- Holds a fabric leg cuff against the metal band behind it, on a powered walking frame.
- The cuff is 2 mm cloth. At the back it lies flat over a width of 22 mm, then curves away on a radius of 52 mm or more.
- The band behind the cloth is 8 mm thick and 70 mm high, with two M4 threads on its vertical centreline, 22 mm above and below its middle, which is the datum.
- A 10 mm foam liner covers the clamp, and the patient's leg presses on that. Nothing hard may stand out.
- Load: the leg can pull the cuff forward, off the band, with up to 1,040 N.
- Sweat and cleaning fluid reach it.
- Four in each machine, so 160 a year.

Two screw heads alone would press on the cloth with about 11 MPa at 1,040 N and tear through. A plate of 24 × 64 mm spreads the same pull to about 0.7 MPa.

Its width covers the flat back of the cuff and runs only 1 mm into the curve on each side, so it needs no bending. Its height stays inside the 70 mm band, with 10 mm beyond each screw. The corners have an 8 mm radius, because the leg lies on them through the liner.

The plate is 3 mm thick: the M4 countersinks are 2.2 mm deep and leave a straight edge below, and the heads finish flush under the foam. Each screw carries 520 N.

It is laser-cut from 6061, countersunk in a jig, then tumbled and anodised, which takes off the sharp edge and resists sweat.

The model, in CadQuery:

```python
"""Cuff clamp."""

import cadquery as cq

CLEAR = {3: 3.4, 4: 4.5, 5: 5.5, 6: 6.6, 8: 9}
SHEET = 3
CUFF_SCREW_Z = 22
CUFF_CLAMP = (24, 64)  # under the liner


def sunk(body, m):
    """Clearance hole with the countersink of ISO 10642."""
    return body.cskHole(CLEAR[m], 2.24 * m, 90)


def make_cuff_clamp():
    """Holds a cuff to its band against the leg's forward pull. Drawn lying flat: y runs along the band's height, from its middle; z runs from the cloth toward the leg."""
    plate = (
        cq.Workplane("XY")
        .rect(*CUFF_CLAMP)
        .extrude(SHEET)
        .edges("|Z")
        .fillet(8)
    )
    screws = (
        plate.faces(">Z")
        .workplane(origin=(0, 0, SHEET))
        .pushPoints([(0, -CUFF_SCREW_Z), (0, CUFF_SCREW_Z)])
    )
    return sunk(screws, 4)


result = make_cuff_clamp()
```
